This is the core of a robot's elbow. Datum: the elbow axis is y; the forearm rolls about a line along x at z = 50.

- Elbow drive: output face at y = 35, pilot 45 × 2 mm, eight M6 on a 32 mm circle, a 4 mm dowel at 18.5 mm radius, barrel 72 mm.
- Support bearing: 65 mm outside, 7 wide, outer face at y = −48; cables pass through it.
- Roll drive: on x = 62, pilot 60 × 5 mm, eight M3 on 74 mm.
- Roll motor: 40 mm square, behind a plate on x = 34 centred at z = −56.4, with M3 at y = ±26.5, 8 mm above and below. A belt joins the two.
- Shells: M3 at (x, z) = (−12, 44), (39, 23), (−22, −40) on y = ±48. Caps: M3 at y = ±29, 85 mm below and behind the axis.
- Mastering: a 4 mm gauge pin enters the housing at x = 40, z = 0 on y = −48.

Room: a 103 mm radius drum, y = ±50, with a 48 mm radius snout round the roll line. Peak elbow torque is 107 N m. 200 a year.

Two crossing hubs, motor legs and a hollow middle for belt and cables make a shape that casting gives and milling from solid would waste. At 200 a year I choose sand casting in A356 round one core.

A hub of 92 mm lies across the elbow axis and a nose of 86 mm along the roll line, with walls of 6 to 7 mm. Two legs, 44 mm apart, let the 40 mm motor pass between them and carry its plate. Short horns reach down and back to the caps' screws.

The elbow drive bolts to a plate 8 mm thick. Eight M6 at 9 kN hold 8 × 9,000 × 0.15 × 0.016 = 173 N m by friction, against 107.

The bearing's seat is 7.5 mm deep, so the bearing floats by 0.5 mm and the drive alone locates the housing. A 10 mm hole reamed through the plate with that seat is the datum from which the drive's pilot is bored true on the other side.

The part in CadQuery (millimetres):

```python
"""Elbow housing."""

import math
import cadquery as cq

ELBOW_OFFSET = 50
STOCK = 1.5
DRAFT = 1.5
LEAD = 0.5
PITCH, CORE = 0.5, 2.5  # of the M3 taps
CLEAR = 6.6
DRILL_POINT = 140
DATUM = 10  # reamed through a driven link with its bearing seat; the output pilot is bored true to it from the other side
BARREL, REACH, OUT = 72, 28, 45  # reducer 3
OUT_CIRCLE, OUT_BOLTS, OUT_BOLT = 32, 8, 6
HOLLOW_CIRCLE, HOLLOW_BOLTS, HOLLOW_PILOT = 74, 8, 60  # reducer 4
PILOT = 2  # how far an output flange enters its link
OUTPUT_PIN, OUTPUT_PIN_R = 4, 18.5
BEARING_OUTSIDE, BEARING_WIDTH = 65, 7  # 6810
PILOT_BEARING_OUTSIDE = 22  # 6900
FLOAT = 0.5
TRUNNION_REACH, TRUNNION_CIRCLE, TRUNNION_BOLT = 15, 80, 4
PLATE_SLOTS = (26.5, 8)
ARM_FLOOR = 63


def taut(belt, pitch, teeth, motor_teeth):
    """How far along its link a motor stands from its reducer when their belt is taut."""
    big, small = pitch * teeth / math.pi, pitch * motor_teeth / math.pi
    free = belt - math.pi * (big + small) / 2
    return round((free + math.sqrt(free ** 2 - 2 * (big - small) ** 2)) / 4, 1)


MOTOR_4_AT = (34, ELBOW_OFFSET - taut(318, 3, 40, 30))
DRUM_PLATE = 8
HUB_R, HUB_HALF, NOSE_R, NOSE_BACK, NOSE_FACE, NOSE_WALL = 46, 48, 43, -16, 62, 7
LEGS, LEGS_HALF, LEGS_APART = [(12, -20), (36.5, -20), (36.5, -76), (23, -76), (12, -42)], 36, 44  # they carry motor 4
ELBOW_CAP_SCREWS = (-29, 29)
ELBOW_CAPS = (0, 90)  # motor 4 comes out through the lower one, and the rear one opens the way to reducer 4's pulley
HORN, HORN_END = [(-7, -30), (7, -30), (6, -87.5), (-6, -87.5)], -85  # a pair under the middle of each cap takes its screws
SHELL_SCREWS = [(-12, 44), (39, 23), (-22, -40)]


def turned(profile):
    """A solid of revolution about z from (radius, z) corners."""
    return cq.Workplane("XZ").polyline(profile).close().revolve(360, (0, 0, 0), (0, 1, 0)).val()


def block(x0, x1, y0, y1, z0, z1):
    return cq.Workplane("XY").box(x1 - x0, y1 - y0, z1 - z0, centered=False).translate((x0, y0, z0))


def boss(d, half):
    """A round boss along y that narrows to each side of the parting, y = 0."""
    end = d / 2 - half * math.tan(math.radians(DRAFT))
    profile = [(0, -half), (end, -half), (d / 2, 0), (end, half), (0, half)]
    return cq.Workplane("XY").polyline(profile).close().revolve(360, (0, 0, 0), (0, 1, 0))


def prism(outline):
    """An outline (x, z) drawn out to each side of the parting."""
    return cq.Workplane("XZ").polyline(outline).close().extrude(LEGS_HALF, taper=DRAFT).mirror("XZ", union=True)


def stepped(d, depth, core, deep):
    """A hole of diameter d that goes on as its first drill left it."""
    point = core / 2 / math.tan(math.radians(DRILL_POINT / 2))
    return turned([(0, 0.5), (d / 2, 0.5), (d / 2, -depth), (core / 2, -depth), (core / 2, -deep), (0, -deep - point)])


def tapped(depth):
    return stepped(3, depth, CORE, depth + 3 * PITCH)


def reamed(d, depth):
    return stepped(d, depth, d - 0.2, depth + 1)


def seat(d, depth):
    """A round recess or bore with a lead-in."""
    return turned([(0, -depth), (d / 2, -depth), (d / 2, -LEAD), (d / 2 + LEAD, 0), (d / 2 + LEAD, 0.5), (0, 0.5)])


output = ARM_FLOOR - REACH
motor_x, motor_z = MOTOR_4_AT

# the outside of the casting
half = HUB_HALF + STOCK
lean = 50 * math.tan(math.radians(DRAFT))
nose = (
    cq.Workplane("XY")
    .polyline([(NOSE_BACK, 0), (NOSE_BACK + lean, -50), (NOSE_FACE + STOCK, -50), (NOSE_FACE + STOCK, 50), (NOSE_BACK + lean, 50)])
    .close()
    .extrude(100)
    .intersect(cq.Workplane("YZ", origin=(NOSE_BACK - 5, 0, ELBOW_OFFSET)).circle(NOSE_R).extrude(NOSE_FACE - NOSE_BACK + 13))
)
outer = boss(2 * HUB_R, half).union(nose).union(prism(LEGS))
for turn in ELBOW_CAPS:
    outer = outer.union(prism(HORN).rotate((0, 0, 0), (0, 1, 0), turn))
for x, z in SHELL_SCREWS:
    outer = outer.union(boss(13, half).translate((x, 0, z)))

# the room inside, and the ways into it
drum = output - DRUM_PLATE - STOCK
room = (
    cq.Workplane("XZ", origin=(0, drum, 0))
    .circle(HUB_R - 7)
    .extrude(drum + HUB_HALF - 11)
    .union(cq.Workplane("YZ", origin=(NOSE_BACK - 18, 0, ELBOW_OFFSET)).circle(NOSE_R - 6).extrude(NOSE_FACE - NOSE_WALL - NOSE_BACK + 18))
    .cut(cq.Workplane("XZ", origin=(0, drum, 0)).circle(HUB_R - 2).extrude(drum - 60))
    .union(block(-62, 58, -LEGS_APART / 2, LEGS_APART / 2, motor_z - 34, motor_z + 28))
    .union(block(HORN_END - 12, -HUB_R - 1, -LEGS_APART / 2, LEGS_APART / 2, -12, 12))
    .union(block(NOSE_FACE - 23, NOSE_FACE - NOSE_WALL, -24, 24, motor_z, ELBOW_OFFSET - 15))
    .union(block(NOSE_FACE - 32, NOSE_FACE - 17, -24, 24, -19, ELBOW_OFFSET - 15))
    .union(block(-62, -20, -14, 14, motor_z, -2))
)

part = outer.cut(room).intersect(block(HORN_END, NOSE_FACE, -HUB_HALF, HUB_HALF, HORN_END, 100))

# the recess for the reducer's output, and the seat of its screws inside
floor = output + PILOT
part = (
    part.cut(cq.Workplane("XZ", origin=(0, HUB_HALF + 2, 0)).circle(BARREL / 2 + 1).extrude(HUB_HALF + 2 - floor))
    .cut(cq.Workplane("ZX", origin=(0, floor, 0)).eachpoint(seat(OUT, PILOT), True))
    .cut(
        cq.Workplane("XZ", origin=(0, output, 0))
        .polarArray(OUT_CIRCLE / 2, 180 / OUT_BOLTS, 360, OUT_BOLTS)
        .circle(CLEAR / 2)
        .extrude(DRUM_PLATE + 2)
    )
    .cut(
        cq.Workplane("XZ", origin=(0, output - DRUM_PLATE, 0))
        .circle((OUT_CIRCLE + 2 * OUT_BOLT + 1) / 2)
        .extrude(STOCK + 1)
    )
)

# the hole for the dowel of the reducer
part = part.cut(cq.Workplane("ZX", origin=(OUTPUT_PIN_R, output, 0)).eachpoint(reamed(OUTPUT_PIN, OUTPUT_PIN + 0.5), True))

# the driven link backs only the outer ring of an input shaft's second bearing
part = part.cut(cq.Workplane("XZ", origin=(0, output, 0)).circle((PILOT_BEARING_OUTSIDE - 3) / 2).extrude(1))

# through the plate behind the output screws; a rubber plug closes it
part = part.cut(cq.Workplane("XZ", origin=(0, output, 0)).circle(DATUM / 2).extrude(DRUM_PLATE + STOCK))

# the seat in which the support bearing floats; the reducer's bearing locates the link
mouth = cq.Workplane("XZ", origin=(0, -HUB_HALF, 0))
bearing_depth = HUB_HALF - ARM_FLOOR + TRUNNION_REACH + BEARING_WIDTH + FLOAT
part = (
    part.cut(mouth.eachpoint(seat(BEARING_OUTSIDE, bearing_depth), True))
    .cut(cq.Workplane("XZ", origin=(0, -HUB_HALF, 0)).circle((BEARING_OUTSIDE - 5) / 2).extrude(-12))
    .cut(mouth.pushPoints([(TRUNNION_CIRCLE / 2, 0)]).eachpoint(reamed(TRUNNION_BOLT, TRUNNION_BOLT + 1), True))
)

# the shell screws on both sides
part = part.cut(mouth.pushPoints(SHELL_SCREWS).eachpoint(tapped(7), True)).cut(
    cq.Workplane("ZX", origin=(0, HUB_HALF, 0)).pushPoints([(z, x) for x, z in SHELL_SCREWS]).eachpoint(tapped(7), True)
)

# the seat of reducer 4
face = cq.Workplane("YZ", origin=(NOSE_FACE, 0, ELBOW_OFFSET))
part = part.cut(face.eachpoint(seat(HOLLOW_PILOT, NOSE_WALL + 0.5), True)).cut(
    face.polarArray(HOLLOW_CIRCLE / 2, 180 / HOLLOW_BOLTS, 360, HOLLOW_BOLTS).eachpoint(tapped(8), True)
)

# the seat of motor 4's plate
part = part.cut(
    cq.Workplane("YZ", origin=(motor_x, 0, motor_z - 7)).rect(92, 62).extrude(STOCK + 2).edges("|X").fillet(9.5)
).cut(
    cq.Workplane("YZ", origin=(motor_x, 0, motor_z))
    .rarray(2 * PLATE_SLOTS[0], 2 * PLATE_SLOTS[1], 2, 2)
    .eachpoint(tapped(7), True)
)

# the cap screws, in the ends of the horns
part = part.cut(
    cq.Workplane("YX", origin=(0, 0, HORN_END)).pushPoints([(y, 0) for y in ELBOW_CAP_SCREWS]).eachpoint(tapped(7), True)
).cut(
    cq.Workplane("ZY", origin=(HORN_END, 0, 0)).pushPoints([(0, y) for y in ELBOW_CAP_SCREWS]).eachpoint(tapped(7), True)
)

result = part
```
